This is the visible outer half of a toy robot's left leg. It covers the lever that carries the leg.

Datum: the hip axis; sideways sizes are from the robot's middle plane.
- The lever's flat outer face is at 31.5 mm. It has 5.0 mm holes, open inward to 21.5 mm, at 17 and 52 mm below the hip.
- On the hip pin, an 8 mm push nut of 0.25 mm sheet lies on that face. It must be backed while the leg is pushed on. The pin ends at 34 mm.
- Behind the lever a levelling bar, 4.8 mm wide, moves inside the leg. It hangs 12.5 mm behind and 6 mm below the hip and reaches out to 31.5 mm; its pin ends at 34 mm too. As the leg swings, it shifts up to 0.8 mm fore and aft and 1.5 mm up and down.
- The inner half meets this one on a plane at 26.0 mm by the hip and 32.7 mm by the ankle, 84 mm below. It has 4.9 mm sockets, 1.2 mm deep, 8.8 mm ahead and 56.4 below, and 19.7 behind and 65 below; their mouths are at 30.0 and 30.7 mm. In the lever's upper hole a nose of the inner half reaches out to 26.8 mm.
- The foot rocks 6.9 degrees each way about the ankle; its side there reaches 51.9 mm when the foot is centred, and it has nearly 0.3 mm of side play each way.
- A child may pull the shell along the leg with 70 N.
- Nothing that holds the leg together may show outside.
- 100,000 a year.

The shell has to look whole from outside and hang firmly on the lever. It is an ABS moulding with 1.6 mm walls, and everything that holds it stands on its inside.

Two 4.8 mm pegs enter the lever's holes, and 6.2 mm shoulders behind them rest on its face. A 70 N pull gives 35 N on each peg, about 2.3 MPa in shear round its 1.8 mm pilot hole. Bending is harder on them: they stand about 12 mm off the wall, so 35 N at 13.5 mm gives 470 N mm, or about 17 MPa in the 6.6 mm root. ABS bears about 40 MPa. A long screw from the inner side enters the upper peg and clamps the lever. That peg ends at 27.0 mm, 0.2 mm short of the inner half's nose; at 26.8 mm, like the lower one, it would stand right on the nose's tip, and the two could meet before the lever is gripped. Two more posts fit the inner half's sockets and take short screws.

A ring round the hip pin has an 8.1 mm seat for the push nut, with a shoulder behind it that takes the thrust when the leg is pushed on. At the ankle the shell ends in a round disc whose inner face is at 52.2 mm, 0.3 mm clear of the foot when that is centred. The foot's side play takes up nearly all of this before its hinge stops it, so the two may brush lightly. The thigh's raised plate is hollowed from behind to keep the wall even.

The part in build123d (millimetres):

```python
"""Left leg outer.

x runs backward, y up and z outward from the robot's middle plane. The hip axis lies at x = -3, y = 105.
"""

import functools
import math
from bisect import bisect
from itertools import accumulate
from build123d import *

WALL = 1.6
DRAFT = 1.0
PIN_DRAFT = 0.9
BORE_DRAFT = 0.6
SKIN_DRAFT = 1.5
SUNK = 0.6  # depth of sunk panels
PAST = 0.5  # how far a room reaches past its seam
FIT = 0.1  # on diameter, in locating sockets
PILOT, PILOT_DEPTH, CLEAR, COUNTERBORE = 1.8, 16.5, 2.5, 4.8
POST, SHOULDER, TUBE = 4.8, 6.2, 7.2
SPIGOT, FLOOR = 1.2, 1.5  # how deep a post enters its socket; what is left under the screw's head
CLOSE = (POST + FIT, CLEAR)
HIP_Y, HIP_Z = -3, 105  # the hip axis: its x and y in this drawing
STAY = (12.5, -6)  # the levelling bar's pins, behind and below hip and ankle
FOOT_X = 33
SEAM = (34.4, -0.08)
THIGH = ((70.6, -22.2, 17, 12.4, 44.3, 2.5), (82, -20, 17, 12.4, 44.3, 2.5), (97, -16.8, 16, 12.4, 42.5, 2.6), (118.5, -13.8, 13.8, 12.4, 39, 2.6))
THIGH_ENDS = ((1.6, "flat"), (13.5, "dome"))
KNEE = ((62, -17.5, 15.5, 15.4, 41.8, 2.6), (77, -18.5, 15.5, 15.4, 41.8, 2.6))
SHIN = ((27, -17, 22, 11.8, 54, 2.5), (37, -17, 21.5, 12, 52.5, 2.5), (46, -17.3, 20, 12.6, 48.5, 2.5), (55, -18.3, 18.5, 14.2, 43, 2.6), (68.4, -22.3, 16.5, 13.7, 43.5, 2.6))
SHIN_ENDS = (None, (3.5, "flat"))
THIGH_PLATE = [(-6.5, 111.5, 3), (6, 111.5, 3), (9, 81, 4), (-7.5, 79.5, 4)]
SHIN_LINES = ([(-25, 51.8), (-10, 52.3), (25, 50.5)], [(-25, 38), (-15, 40.6), (-3, 43.5), (25, 43)])
KNEE_DISC, KNEE_R, KNEE_FACES = (2.5, 68.8), 6.6, (10.4, 46.3)
ANKLE_DISC, ANKLE_R, ANKLE_FACE, ANKLE_GAP = (1, 23.8), 12.3, 24.2, 19.2  # face and gap from the foot's middle
SKIRT = [(-30, 39), (-16, 37, 6), (-11, 30.3, 2), (13, 30.3, 3), (19, 33.5, 4), (30, 34), (30, 5), (-30, 5)]
HIP_WINDOW = [(HIP_Y - 6.2, 125), (HIP_Y - 6.2, 99.5, 3), (4, 94.3, 3), (13.3, 94.3, 3), (13.3, 104, 3), (HIP_Y + 6.2, 109, 2), (HIP_Y + 6.2, 125)]
LEG_SCREWS = [(-11.8, 48.6), (16.7, 40)]
LEVER_PEGS, PEG_TIP = [(HIP_Y, 88), (HIP_Y, 53)], 26.8  # the thigh's long screw goes into the upper peg and clamps the lever
NOSE_GAP = 0.2  # the upper peg ends so far short of the inner half's nose, so that the screw grips the lever first
BLADE = (28.5, 31.5)
LEVER_WEB = 21.5
PUSH_NUT = (8, 0.25, 1.1)
HIP_PINS = [(HIP_Y, HIP_Z), (HIP_Y + STAY[0], HIP_Z + STAY[1])]


def tan(degrees):
    return math.tan(math.radians(degrees))


def section(y, x0, x1, seam, high, n, tilt):
    """Half of a superellipse from x0 to x1 on the seam, high above it. n: 2 an ellipse, 3 full. It leans in by the draft."""
    x, wide = (x0 + x1) / 2, (x1 - x0) / 2
    lean = min(tan(SKIN_DRAFT) * abs(high), 0.6 * wide)
    turns = [k * math.pi / 200 for k in range(201)]
    rise = [math.sin(t) ** (2 / n) if 0 < k < 200 else 0 for k, t in enumerate(turns)]
    fine = [Vector(x + (wide - lean * r) * math.copysign(abs(math.cos(t)) ** (2 / n), math.cos(t)), y + tilt * abs(high) * r, seam + high * r) for t, r in zip(turns, rise)]
    run = [0, *accumulate((b - a).length for a, b in zip(fine, fine[1:]))]
    spots = [(bisect(run, s := run[-1] * k / 12) - 1, s) for k in range(1, 12)]
    points = [fine[0], *(fine[i] + (fine[i + 1] - fine[i]) * ((s - run[i]) / (run[i + 1] - run[i])) for i, s in spots), fine[-1]]
    ways = [Vector(-lean, way * tilt * abs(high), way * high).normalized() * (run[-1] / 12) for way in (1, -1)]
    return Edge.make_spline(points, ways, parameters=list(range(13)), scale=False)


def between(rows, y):
    k = min(max(bisect([r[0] for r in rows], y), 1), len(rows) - 1)
    a, b = rows[k - 1], rows[k]
    return [u + (v - u) * (y - a[0]) / (b[0] - a[0]) for u, v in zip(a, b)]


def faired(rows):
    """Many rows on a fair curve that starts and ends at the given ones and rounds off the corners between them."""
    for _ in range(5):
        cuts = [[u + (v - u) * t for u, v in zip(a, b)] for a, b in zip(rows, rows[1:]) for t in (0.25, 0.75)]
        rows = [rows[0], *cuts[1:-1], rows[-1]]
    return rows


def closed(row, left, how, inset):
    """A row that lies so far from an end which closes over a depth: as a "dome", a "ridge" that keeps most of its width, or "flat" with an edge of that radius."""
    if not how or left >= (depth := max(how[0] - inset, 1)):
        return row
    y, x0, x1, high, n = row
    x, f = (x0 + x1) / 2, 0.12 + 0.88 * math.sqrt(max(1 - (1 - left / depth) ** 2, 0))
    fx, fz, edge = {"dome": (f, f, 0), "ridge": (0.75 + 0.25 * f, f, 0), "flat": (1, 1, depth * (1 - f))}[how[1]]
    return [y, x + (x0 - x) * fx + edge, x + (x1 - x) * fx - edge, high * fz - edge, n]


def even(rows):
    """Rows at even steps along the outline."""
    run = [0, *accumulate(math.hypot(b[0] - a[0], max(abs(v - u) for u, v in zip(a[1:4], b[1:4]))) for a, b in zip(rows, rows[1:]))]
    count = min(max(round(run[-1] / 3.5), 14), 30)
    return [between([[s, *r] for s, r in zip(run, rows)], run[-1] * k / count)[1:] for k in range(count + 1)]


@functools.cache
def body(rows, side, inset=0, start=None, end=None, seam=(0, 0)):
    """The half of a smooth solid on that side of its seam, lofted along y over rows (y, x0, x1, z0, z1, n) and set in by inset.
    The seam lies at z = seam[0] + seam[1] * y; a body that is set in reaches a little past it. start, end: see closed; None cuts square."""
    level = lambda y: seam[0] + seam[1] * y
    rows = faired([(y, x0, x1, abs((z1 if side > 0 else z0) - level(y)), n[side > 0] if isinstance(n, tuple) else n) for y, x0, x1, z0, z1, n in rows])
    low, top, fine = rows[0][0] + inset, rows[-1][0] - inset, []
    for k in range(201):
        y = low + (top - low) * (1 - math.cos(k * math.pi / 200)) / 2
        a, r, b = (between(rows, y + d) for d in (-1, 0, 1))
        r[1:4] = [r[i] + inset * math.hypot(1, (b[i] - a[i]) / 2) * (1 if i == 1 else -1) for i in (1, 2, 3)]
        fine.append(closed(closed(r, y - low, start, inset), top - y, end, inset))
    past, middle, reach = PAST * (inset > 0), (low + top) / 2, (top - low) / 2
    ribs = [section(y, x0, x1, level(y) - side * past, side * (high + past), n, tan(DRAFT) * (middle - y) / reach) for y, x0, x1, high, n in even(fine)]
    skin = Shell.make_loft([Wire([rib]) for rib in ribs]).face()
    rims = skin.edges().sort_by(lambda e: abs(e.position_at(0).Y - e.position_at(1).Y))
    chords = [Edge.make_line(e @ 0, e @ 1) for e in rims[:2]]
    solid = Solid(Shell([skin, *(Face(Wire([e, c])) for e, c in zip(rims, chords)), Face(Wire([*rims[2:], *chords]))]))
    return solid if solid.volume > 0 else Solid(Shell([-face for face in solid.faces()]))


def outline(points, z=0, inset=0):
    """A closed wire at height z through corners (x, y) or (x, y, radius), set in by inset."""
    area = sum(a[0] * b[1] - a[1] * b[0] for a, b in zip(points, [*points[1:], points[0]]))
    points = list(points if area > 0 else points[::-1])
    corners = []
    for a, b, c in zip([points[-1], *points], points, [*points[1:], points[0]]):
        p = Vector(b[0], b[1], z)
        u, v = (p - Vector(a[0], a[1], z)).normalized(), (Vector(c[0], c[1], z) - p).normalized()
        turn = math.atan2(u.cross(v).Z, u.dot(v))
        inward = Vector(0, 0, 1).cross(u + v).normalized()
        p += inward * inset / math.cos(turn / 2)
        r = math.copysign(max(b[2] - math.copysign(1, turn) * inset, 0.2), turn) if len(b) > 2 else 0
        corners.append((p - u * r * math.tan(turn / 2), p + inward * r * (1 / math.cos(turn / 2) - 1), p + v * r * math.tan(turn / 2)))
    edges = []
    for (a, m, b), (c, _, _) in zip(corners, [*corners[1:], corners[0]]):
        edges += [Edge.make_line(b, c)] if a == b else [Edge.make_three_point_arc(a, m, b), Edge.make_line(b, c)]
    return Wire(edges)


def prism(points, z0, z1, draft=DRAFT, inset=0):
    """An outline drawn from z0 to z1; it narrows on its way by the draft (and widens by a negative one)."""
    return Solid.make_loft([outline(points, z0, inset), outline(points, z1, inset + tan(draft) * abs(z1 - z0))], ruled=True)


def oblong(x0, x1, y0, y1, r=0):
    return [(x, y, r) if r else (x, y) for x, y in ((x0, y0), (x1, y0), (x1, y1), (x0, y1))]


def turned(profile, at=(0, 0), way="z"):
    """A profile of (radius, height) revolved about an axis along z through at, or about x or y."""
    axis = Axis.Z if way == "z" else Axis.X if way == "x" else Axis.Y
    spot = {"z": lambda r, h: (r, 0, h), "x": lambda r, h: (h, r, 0), "y": lambda r, h: (r, h, 0)}[way]
    return Solid.revolve(Face(Wire.make_polygon([spot(r, h) for r, h in profile])), 360, axis).moved(Pos(*at))


def peg(d, z0, z1, at=(0, 0), draft=PIN_DRAFT):
    """A round post or core pin, d across at z0; it narrows towards z1 by the draft (and widens by a negative one)."""
    return turned([(0, z0), (d / 2, z0), (d / 2 - tan(draft) * abs(z1 - z0), z1), (0, z1)], at)


def raised(points, skin, z0, z1):
    """A raised panel: what lies within an outline and inside the solid skin."""
    return prism(points, z0, z1) & skin


def sunk(points, skin, z0, z1):
    """The cutter of a sunk panel: what lies within an outline and outside the solid skin."""
    return prism(points, z0, z1, -DRAFT) - skin


def block(x0, x1, y0, y1, z0, z1):
    return prism(oblong(x0, x1, y0, y1), z0, z1, 0)


def rib(x0, x1, y0, y1, tip, root):
    """A rib, or the blade of steel that leaves a slot: of that size at its tip, and thicker towards its root."""
    return prism(oblong(x0, x1, y0, y1), tip, root, -DRAFT)


def post(at, tip, root, shoulder=None):
    """The boss that a screw cuts its thread in; from the shoulder on it is thick enough to clamp a plate."""
    way, slope = math.copysign(1, root - tip), tan(PIN_DRAFT)
    seat = tip + way * SPIGOT if shoulder is None else shoulder
    step = [] if shoulder is None else [(SHOULDER / 2, seat)]
    nose, wide = POST / 2 - (tan(BORE_DRAFT) * abs(seat - tip) if step else 0), (SHOULDER if step else POST) / 2 + slope * abs(root - seat)
    deep = min(abs(root - tip) - 0.1, PILOT_DEPTH)
    pilot = [(0, root), (0, tip + way * deep), (PILOT / 2 - tan(BORE_DRAFT) * deep, tip + way * deep), (PILOT / 2, tip)]
    return turned([(nose - 0.3, tip), (nose, tip + way * 0.3), (POST / 2, seat), *step, (wide, root), *pilot], at)


def screw_way(at, mouth, out, nose=0, fit=CLOSE):
    """The cutter of a screw tube that ends at mouth: a socket for the post (unless a nose goes on past the mouth), the clearance hole and the counterbore."""
    way = math.copysign(1, out - mouth)
    start, a, b = mouth - way * (nose + 0.01), mouth + way * SPIGOT, mouth + way * (SPIGOT + FLOOR)
    socket, hole, bore = (d / 2 for d in (*fit, COUNTERBORE))
    lead = [(hole + tan(PIN_DRAFT) * nose, start)] if nose else [(socket, start), (socket, a)]
    return turned([(0, start), *lead, (hole, a), (hole, b), (bore, b), (bore + tan(PIN_DRAFT) * abs(out - b), out), (0, out)], at)


def screw_tube(at, mouth, out):
    return peg(TUBE, mouth, out, at, -PIN_DRAFT)


def shell(outside, room, inside, proud=(), seam=Plane.XY, side=1, openings=()):
    """A half shell: the room and the openings are taken out of it but for the ribs and bosses inside. The proud ones also stand out past the seam."""
    with BuildPart() as core:
        add([room, *openings])
        if inside or proud:
            add([*inside, *proud], mode=Mode.SUBTRACT)
    with BuildPart() as half:
        add(outside)
        add(core.part, mode=Mode.SUBTRACT)
        if tips := [tip for boss in proud for tip in (boss - seam * block(-300, 300, -300, 300, 0, side * 300)).solids()]:
            add(tips)
    return half.part


def leg_seam(hand=1):
    return Plane((0, 0, hand * SEAM[0]), x_dir=(1, 0, 0), z_dir=(0, -hand * SEAM[1], 1))


def thigh(side, inset=0):
    return body(THIGH, side, inset, *THIGH_ENDS, SEAM)


def shin(side, inset=0):
    return body(SHIN, side, inset, *SHIN_ENDS, SEAM)


def leg_form(side, inset=0):
    """Thigh, knee and shin, with the discs at knee and ankle."""
    knee, ankle = KNEE_FACES[side > 0] - side * inset, FOOT_X + side * (ANKLE_FACE - inset)
    k, a = KNEE_R - inset, ANKLE_R - inset
    high, deep = (SEAM[0] + SEAM[1] * y + side * 2 for y in (KNEE_DISC[1], ANKLE_DISC[1]))
    rim = FOOT_X + side * (ANKLE_GAP + 1.6 - inset / 3)
    with BuildPart() as form:
        add(body(KNEE, side, inset, None, None, SEAM))
        add([thigh(side, inset), shin(side, inset)])
        add([turned([(0, high), (k + 0.4, high), (k, knee - side), (k - 0.9, knee), (0, knee)], KNEE_DISC), turned([(0, deep), (a + 0.5, deep), (a, rim), (a - 4.3, ankle), (0, ankle)], ANKLE_DISC)])
    return form.part


def skirt_room(side, grown=0):
    """The room in which the foot rocks."""
    return prism(SKIRT, FOOT_X - side * 5, FOOT_X + side * (ANKLE_GAP + grown), DRAFT, -grown)


def hip_window():
    return prism(HIP_WINDOW, FOOT_X, FOOT_X - 28, -DRAFT)


def push_nut_seat(root):
    """It holds the push nut against the lever's hub, and backs it while the finished leg is pushed on its pin."""
    face, r = BLADE[1] + 0.05, (PUSH_NUT[0] + FIT) / 2
    seat, taper = face + PUSH_NUT[1] + 0.05, tan(PIN_DRAFT) * (root - face)
    return turned([(r, face), (r + 0.9, face), (r + 0.9 + taper, root), (r - 0.85 - taper, root), (r - 0.85, seat), (r, seat)], HIP_PINS[0])


def thigh_hollow(grown=0):
    """Behind the thigh's plate, to keep the wall even."""
    return [prism(THIGH_PLATE, FOOT_X, FOOT_X + 28, DRAFT, WALL - grown) & thigh(1, WALL - 1.9 - grown)]


def leg_half(side):
    out = FOOT_X + side * 28
    knee, ankle = KNEE_FACES[side > 0], FOOT_X + side * ANKLE_FACE
    with BuildPart() as skin:
        add(leg_form(side))
        add([sunk([*line, *((x, y + 0.5) for x, y in line[::-1])], shin(side, 0.4), FOOT_X - side * 5, out) for line in SHIN_LINES], mode=Mode.SUBTRACT)
        add([peg(8, knee - side * SUNK, out, KNEE_DISC, -10), peg(11, ankle - side * SUNK, out, ANKLE_DISC, -10) - peg(7, ankle - side * 2, out, ANKLE_DISC, 10)], mode=Mode.SUBTRACT)
        if side > 0:
            add(raised(THIGH_PLATE, thigh(side, -1.9), FOOT_X, out))
    joints, (high, low) = [(at, leg_joint(at)) for at in LEG_SCREWS], LEVER_PEGS
    if side > 0:  # the posts of the screws, the pegs that hang the shell on the lever, and the seat of the push nut
        bosses = [*(post(at, z - SPIGOT, out) for at, z in joints), post(high, PEG_TIP + NOSE_GAP, out, BLADE[1]), post(low, PEG_TIP, out, BLADE[1]), push_nut_seat(out)]
    else:
        bosses = [*(screw_tube(at, z, out) for at, z in joints), screw_tube(high, LEVER_WEB, out) + peg(POST, LEVER_WEB, PEG_TIP, high), screw_tube(low, LEVER_WEB, out) - peg(POST + FIT, LEVER_WEB + 0.1, out, low)]
    (x, y), z = joints[-1]
    webs = [rib(x + 1.5, x + 9, y - 1.6, y + 1.6, z + 0.8, out)] if side > 0 else []  # joins the post in the calf to the wall
    with BuildPart() as half:
        add(shell(skin.part, leg_form(side, WALL), webs, bosses, leg_seam(), side, thigh_hollow() if side > 0 else ()))
        add(skirt_room(side), mode=Mode.SUBTRACT)
        if side < 0:
            add([hip_window(), screw_way(high, LEVER_WEB, out, PEG_TIP - LEVER_WEB), *(screw_way(at, z, out) for at, z in joints)], mode=Mode.SUBTRACT)
    return half.part


def leg_joint(at):
    """Where a screw's tube ends, just inside the inner half."""
    return SEAM[0] + SEAM[1] * at[1] - 0.5


@functools.cache
def make_left_leg_outer():
    return leg_half(1)


result = make_left_leg_outer()
```
